Static charge on a cabinet door reaches its steel hinges, but the plastic they are screwed to has cemented seams. This part carries the charge from both hinges to the roof, which is earthed.

The hinges sit on the outer face of a plastic bar, 12 mm thick, cemented to the cabinet's left wall. The bar's top is level with the roof. Measuring down from there, M4 hinge screws enter at 66.5, 91.5, 272.5 and 297.5 mm, all on one vertical line. The hinge leaves clamp this part against the bar. They reach 7 mm behind the screw line, and the lower one ends 311 mm down.

From the bar's outer face the path goes over its 12 mm top and onto the roof. It carries only static charge, with a target under 1 GΩ to earth. Anything thick here would push the hinges outwards; they allow 0.3 mm. Indoor use, wiped with diluted isopropanol, 400 a year.

Both hinges share one strip, so a single path to the roof serves all four screws. It is 0.3 mm aluminium 1050, which conducts far better than the job needs, fills the space allowed under the hinges and folds easily.

The strip is cut 14 mm wide and folded once, at the top of the bar. The long leg runs down 311 mm, to the end of the lower hinge leaf, so both leaves press on it over their full height. The short leg is 28 mm: 12 mm crosses the bar and 16 mm lies over the roof, which bridges the cemented seam. The fold has an inside radius of 0.3 mm, and a square top edge on the bar would hold it off by about 0.1 mm. The bar's designer is asked to break that edge by 0.5 mm at 45°. This clears the bend, so the strip can lie flat on both faces.

Four 4.5 mm holes clear the M4 screws and leave 4.75 mm of metal on each side. The width puts the rear edge level with the hinge leaves, 7 mm behind the screw line. Glue, which must conduct on the roof, holds the strip to the bar and the roof, and the hinge screws clamp it where it meets the steel. No glue goes under the hinge leaves, as the strip alone takes up their 0.3 mm.

CAD program (OpenSCAD, mm):

```openscad
// Door tape.

$fn = 96;

M4_CLEAR = 4.5;
HEIGHT = 337;
LIP_T = 12;
DOOR_Z = 155;
HINGE_H = 52;
HINGE_ZS = [DOOR_Z - 103, DOOR_Z + 103];
HINGE_PITCH = 25;
TAPE_W = 14;
TAPE_FOLD = 16;
TAPE_T = 0.3;  // thin strip
HINGE_SCREW_ZS = [for (z = HINGE_ZS, s = [-1, 1]) z + s * HINGE_PITCH / 2];
eps = 0.1;

// Points of a quarter circle about the middle, between two angles.
function bend(middle, r, from, to, steps = $fn / 4) =
    [for (i = [0 : steps])
        let (a = from + (to - from) * i / steps)
        middle + r * [cos(a), sin(a)]];

// The tape's section in x and z: the fold over the top, a bend of inside radius t, and the drop.
module fold_profile(drop, fold, t) {
    polygon(concat(
        [[-fold, 0], [-fold, t]],
        bend([-t, -t], 2 * t, 90, 0),
        [[t, -drop], [0, -drop]],
        bend([-t, -t], t, 0, 90)
    ));
}

// Grounding tape that runs up the bar's outer face (x = 0) and folds over its top (z = 0).
// The bar's edge under the fold needs a 0.5 break to clear the bend.
module make_tape(drop, fold, holes) {
    difference() {
        rotate([90, 0, 0])
            linear_extrude(TAPE_W, center = true)
                fold_profile(drop, fold, TAPE_T);
        for (z = holes)
            translate([-eps, 0, -z])
                rotate([0, 90, 0])
                    cylinder(d = M4_CLEAR, h = TAPE_T + 2 * eps);
    }
}

make_tape(
    drop = HEIGHT - HINGE_ZS[0] + HINGE_H / 2,
    fold = LIP_T + TAPE_FOLD,
    holes = [for (z = HINGE_SCREW_ZS) HEIGHT - z]
);
```
